- Half of a glowing band round a mobile robot; two identical halves meet at its sides.
- Datum: the robot's vertical axis and the floor; angles from the middle of the half.
- Deck plate: underside at 310 mm, radius 232 mm, with M4 threads at 226.5 mm radius, at ±15° and ±80°. A 3 mm black disc is clamped below the part by the same screws. Heads of other screws, 2.2 mm high, stand under the plate out to 220.3 mm radius.
- Body shells with an outer radius of 248 mm stand above, their edge at 333 mm.
- It must hold an adhesive LED strip, 740 mm long, 10 mm wide and 2 mm thick, and spread its light evenly.
- Nothing beyond 250 mm radius.
- Wiped with disinfectant; light knocks.
- 2,000 a year.

To glow without bright dots, the band needs a diffusing material and some distance from the lamps. Opal acrylic diffuses well and moulds cleanly. But alcohol crazes and cracks it where moulding or screws leave stress, so the band doesn't stand wipes that hold alcohol: the robot's manual must allow only disinfectants free of it.

The section has three parts. The outer wall, at 250 mm radius, rises from 307 to 333 mm and closes the gap up to the shells. A rib at 238 mm radius carries the strip facing outward; half its circumference is 748 mm, which fits the 740 mm strip. That leaves 8.6 mm between rib and wall at the foot, and 6.6 mm in front of the strip. Lamps much further apart than that show as dots, so the strip needs at least 180 lamps a metre, a pitch of 5.6 mm. A 3 mm floor joins them and runs inward under the deck plate, where the screws clamp it with the black disc.

Wall and rib both stand upright, so one core forms them, with 0.6° of draft. The inner corner at the foot of the wall, which takes the knocks, is rounded by 1.5 mm, since acrylic cracks from sharp corners. The rib's two corners at its foot lie in the floor that passes those knocks to the screws, and sharp ones would start cracks there too; they are rounded by 0.5 mm. The inner radius ends 3.5 mm outside the deck plate's edge, so the floor still lies flat under the plate. Slots of 4.5 × 5.5 mm, long way radial, take up shrinkage. The halves meet with a 0.3 mm gap.

The part in build123d (millimetres):

```python
"""Light ring. Half of the opal ring, with a floor that is clamped under the deck plate and a rib for the lamps."""

import math
from build123d import *

WALL = 3.0
DRAFT = 0.6
SLOPE = math.tan(math.radians(DRAFT))
SEAM = 0.3
SLOT_W, SLOT_L = 4.5, 5.5  # for M4; radial, to take up shrinkage
DECK_Z = 310.0
SKIRT_R = 249.0
SEAM_GAP_AZ = math.degrees(SEAM / SKIRT_R)
RING_R, RING_Z, RING_TOP, RING_BORE_R = 250.0, DECK_Z - WALL, 333.0, 221.0
RING_SCREW_R, RING_SCREWS = 226.5, (-80.0, -15.0, 15.0, 80.0)
RIB_R, RIB_TOP = 238.0, 328.0  # carries the lamps


def outline(plane, *corners):
    """A sketch through corners (u, v) or (u, v, radius)."""
    with BuildSketch() as sketch:
        Polygon(*[c[:2] for c in corners], align=None)
        for c in corners:
            if len(c) > 2 and c[2]:
                fillet(sketch.vertices().sort_by_distance((c[0], c[1], 0))[0], c[2])
    return plane * sketch.sketch


def section(*corners, az=90.0):
    """A half section of (r, z) corners to revolve about Z, starting at az."""
    return outline(Plane.XZ.rotated((0, 0, az - 90)), *corners)


def pads(plane, w, h, r, places=((0, 0),)):
    """A sketch of rectangles with corners of radius r; r of half the width gives slots."""
    with BuildSketch(plane) as sketch:
        with Locations(*places):
            if r >= min(w, h) / 2:
                SlotOverall(max(w, h), min(w, h), rotation=0 if w > h else 90)
            elif r:
                RectangleRounded(w, h, r)
            else:
                Rectangle(w, h)
    return sketch.sketch


def radial_slots(z, r, azs):
    """Sketches of screw slots that point at the axis."""
    return [pads(Plane.XY.offset(z).rotated((0, 0, az)), SLOT_W, SLOT_L, SLOT_W, [(0, -r)]) for az in azs]


# The ring is split at its sides. The corners at the feet of wall and rib are rounded, since acrylic cracks from sharp ones
lean, rib_lean = (RING_TOP - RING_Z) * SLOPE, (RIB_TOP - DECK_Z) * SLOPE
with BuildPart() as part:
    revolve(section((RING_BORE_R, RING_Z), (RING_R, RING_Z), (RING_R - lean, RING_TOP, 0.8), (RING_R - WALL - 0.4 + lean, RING_TOP), (RING_R - WALL - 0.4, DECK_Z, WALL / 2),
                    (RIB_R, DECK_Z, 0.5), (RIB_R - rib_lean, RIB_TOP), (RIB_R - 2 + rib_lean, RIB_TOP), (RIB_R - 2, DECK_Z, 0.5), (RING_BORE_R, DECK_Z),
                    az=-90 + SEAM_GAP_AZ / 2), Axis.Z, 180 - SEAM_GAP_AZ)
    for slot in radial_slots(RING_Z, RING_SCREW_R, RING_SCREWS):
        extrude(slot, WALL, mode=Mode.SUBTRACT)

result = part.part
```
